On the robot's turret, three spare tubes for the user's own lines end on the deck and need a cover over their ends. Datum: waist axis, x forward, y left, heights from the deck.

The tubes leave along a line turned 32° from x toward -y. The cover's end wall stands square to them through the point (-98, -16). In that wall, offsets run leftward from this point: a 32 mm tube at offset 0, height 31, and two 18 mm tubes at offset -28, heights 34 and 13. The lines must also find a way in beside the tubes.

M5 threads wait in the deck at (-87, 75), (-118, 56) and (-128, 12). Stay behind x = -66, where a motor stands, short of y = 102, where a lifting seat begins, and within the turret's 150 mm radius. The deck is flat out to a radius of 138 mm; beyond that its edge slopes down. Loads are knocks only. Spatter falls on it, so it must not carry a flame. Quantity: 300 a year.

Flame-retardant PC-ABS answers the spatter, and a moulded shell gives walls, roof and screw columns in one shot. For 300 a year the mould has to stay simple: it opens straight up and down. The tube holes face sideways and would need slides, so they are drilled in a jig afterwards, 0.5 mm over the tubes.

The way in for the user's lines is a notch 30 mm high in the end wall. It is open at the bottom edge, so it needs no drilling.

Walls are 3 mm with 1° of draft, and the inside corners are rounded by 1.5 mm. The cover is 60 mm high, which leaves room over the 32 mm tube. Its outer wall follows a 147 mm radius, inside the turret's edge but 9 mm beyond the flat of the deck. Over the slope it leaves a slit, 5 mm high at the wall's inner face. Spatter would have to bounce upward to get in there, and the notch is the larger opening, so the slit stays. The inner wall at x = -72 clears the motor by 6 mm.

Three hollow columns carry the M5 screws' clamping force from the roof down to the deck, so the roof is not bent. Their holes taper from 6.8 mm at the open end to 5.5 mm at the top, so that the core pins release. At the open end a column is 10.5 mm across, which leaves 50 mm² on the deck. An M5 screw's usual 6 N m would press on that with about 6 kN, or 120 MPa, and PC-ABS yields near 55 MPa. So the screws are tightened to 0.6 N m only: about 600 N, 12 MPa at the foot and 18 MPa under the head.

The part in FreeCAD (millimetres):

```python
"""Outlet cover, drawn where it stands on the robot: the waist axis is z, and the deck lies on z = 302."""

import math
import FreeCAD as App
import Part
from FreeCAD import Vector

X, Y, Z = Vector(1, 0, 0), Vector(0, 1, 0), Vector(0, 0, 1)
CLEARANCE = {2.5: 2.9, 3: 3.4, 4: 4.5, 5: 5.5, 6: 6.6, 8: 9, 10: 11, 12: 13.5}
MOULD_DRAFT = 1

DECK_Z = 302
OUTLET_R, OUTLET_H, OUTLET_WALL, OUTLET_BACK, OUTLET_INNER = 147, 60, 3, 90, -72
OUTLET_FILLET, OUTLET_BOSS_FILLET = OUTLET_WALL / 2, OUTLET_WALL / 4  # inside
CONDUIT_AT = App.Placement(Vector(-98, -16, DECK_Z), App.Rotation(Z, -32))  # x runs along the conduits, from the cover's end wall
CONDUITS = ((0, 31, 32), (-28, 34, 18), (-28, 13, 18))  # y, z, diameter: spare ways for the user's lines, plugged
OUTLET_NOTCH = ((20, -1, 0), (43, -1, 0), (41, 30, 5), (22, 30, 5))  # way in for those lines
OUTLET_SCREW_D = 5
OUTLET_SCREWS = (Vector(-87, 75, DECK_Z), Vector(-118, 56, DECK_Z), Vector(-128, 12, DECK_Z))


def outline(corners):
    """A closed wire through (point, radius) corners; a radius above 0 rounds that corner."""
    ends = []
    for i, (point, radius) in enumerate(corners):
        if not radius:
            ends.append((point, None, point))
            continue
        back = (corners[i - 1][0] - point).normalize()
        ahead = (corners[(i + 1) % len(corners)][0] - point).normalize()
        half = back.getAngle(ahead) / 2
        reach = radius / math.tan(half)
        middle = point + (back + ahead).normalize() * (radius / math.sin(half) - radius)
        ends.append((point + back * reach, middle, point + ahead * reach))
    edges = []
    for i, (start, middle, end) in enumerate(ends):
        if middle is not None:
            edges.append(Part.Arc(start, middle, end).toShape())
        edges.append(Part.LineSegment(end, ends[(i + 1) % len(ends)][0]).toShape())
    return Part.Wire(edges)


def outlet_plan(inset, height):
    """The cover's plan, drawn in by inset, at a height over the deck."""
    front = CONDUIT_AT.multVec(Vector(0, -47, 0)).y + inset
    on_wall = CONDUIT_AT.multVec(Vector(-inset, -47, 0))
    across_conduits = CONDUIT_AT.Rotation.multVec(Y)
    tip = on_wall + across_conduits * ((front - on_wall.y) / across_conduits.y)
    corner = on_wall + across_conduits * ((OUTLET_INNER - inset - on_wall.x) / across_conduits.x)
    z = DECK_Z + height
    return outline((
        (Vector(tip.x, front, z), 0),
        (Vector(corner.x, corner.y, z), 7 - inset),
        (Vector(OUTLET_INNER - inset, OUTLET_BACK - inset, z), 7 - inset),
        (Vector(-170 + inset, OUTLET_BACK - inset, z), 0),
        (Vector(-170 + inset, front, z), 0),
    ))


def outlet_body(wall=0):
    draft = OUTLET_H * math.tan(math.radians(MOULD_DRAFT))
    block = Part.makeLoft([outlet_plan(wall, 0), outlet_plan(wall + draft, OUTLET_H)], True, True)
    top = DECK_Z + OUTLET_H - wall
    profile = outline((
        (Vector(0, 0, DECK_Z), 0),
        (Vector(OUTLET_R - wall, 0, DECK_Z), 0),
        (Vector(OUTLET_R - 2 - wall, 0, top), 9 - wall),
        (Vector(0, 0, top), 0),
    ))
    drum = Part.Face(profile).revolve(Vector(0, 0, 0), Z, 360)
    return block.common(drum).removeSplitter().Solids[0]


def outlet_moulding():
    room = outlet_body(OUTLET_WALL + OUTLET_FILLET).makeOffsetShape(OUTLET_FILLET, 1e-4, inter=True, join=0)
    moulding = outlet_body().cut(room)

    notch = Part.Face(outline([(Vector(1, y, z), r) for y, z, r in OUTLET_NOTCH])).extrude(X * (-OUTLET_WALL - 3))
    moulding = moulding.cut(notch.transformed(CONDUIT_AT.toMatrix()))

    for point in OUTLET_SCREWS:
        boss = Part.makeCone(10.5 / 2, 11.8 / 2, OUTLET_H - 1, point, Z)
        moulding = moulding.fuse(boss).removeSplitter()
        # where the boss meets the ceiling
        root = [
            e for e in moulding.Edges
            if all(
                v.Z > DECK_Z + OUTLET_H / 2 and math.hypot(v.X - point.x, v.Y - point.y) < 6
                for v in e.Vertexes
            )
        ]
        moulding = moulding.makeFillet(OUTLET_BOSS_FILLET, root)
        moulding = moulding.cut(Part.makeCone(6.8 / 2, CLEARANCE[OUTLET_SCREW_D] / 2, OUTLET_H, point, Z))
    return moulding


cover = outlet_moulding()
inward = CONDUIT_AT.Rotation.multVec(Vector(-1, 0, 0))
for y, z, d in CONDUITS:
    mouth = CONDUIT_AT.multVec(Vector(0, y, z))
    cover = cover.cut(Part.makeCylinder((d + 0.5) / 2, OUTLET_WALL + 2, mouth, inward))

result = cover.removeSplitter()
Part.show(result)
```
